Every pressure tank must show its rating for as long as it is in use. 600 plates a year are needed.

- The plate is fixed to the flat front of a painted steel bracket. The flat is 92 mm wide and 140 mm long.
- The bracket has four 3.4 mm holes at 62 × 113 mm centres, placed evenly about its middle.
- Blind rivets of 3.2 mm with 6.7 mm heads go in from the front. They can clamp up to 1.5 mm of plate.
- The text needs a clear field of at least 50 × 90 mm and is impressed into the surface.
- The air is damp and oily, and the plate gets wiped by hand, so its corners must not catch.
- It is fitted after painting and stays unpainted.

An unpainted plate in damp air has to resist rust by itself, so I choose stainless steel 304. At 0.8 mm it takes stamped characters and lies flat under four rivets. The blank is laser cut with its holes in one go.

The outline is 76 × 127 mm. That puts 7 mm from each hole's centre to the edges and keeps the plate inside the bracket's flat. Between the rivet heads there is a field 55 mm wide and 106 mm long for the text.

The holes are 3.8 mm, larger than the bracket's 3.4 mm. The rivets grip in the bracket, and the extra play here takes up small errors in hole spacing. The 6.7 mm heads still cover the holes. The corners are rounded to 3 mm so that they don't catch a hand or a cloth.

CAD program (CadQuery, mm):

```python
"""Nameplate."""

import cadquery as cq

PLATE_SIZE = (76, 127)
PLATE_WALL = 0.8
PLATE_CORNER = 3
RIVET_PITCH = (62, 113)
PLATE_HOLE = 3.8

result = (
    cq.Workplane("XY")
    .rect(*PLATE_SIZE)
    .extrude(PLATE_WALL)
    .edges("|Z")
    .fillet(PLATE_CORNER)
    .faces(">Z")
    .workplane(origin=(0, 0, PLATE_WALL))
    .rarray(*RIVET_PITCH, 2, 2)
    .hole(PLATE_HOLE)
)
```
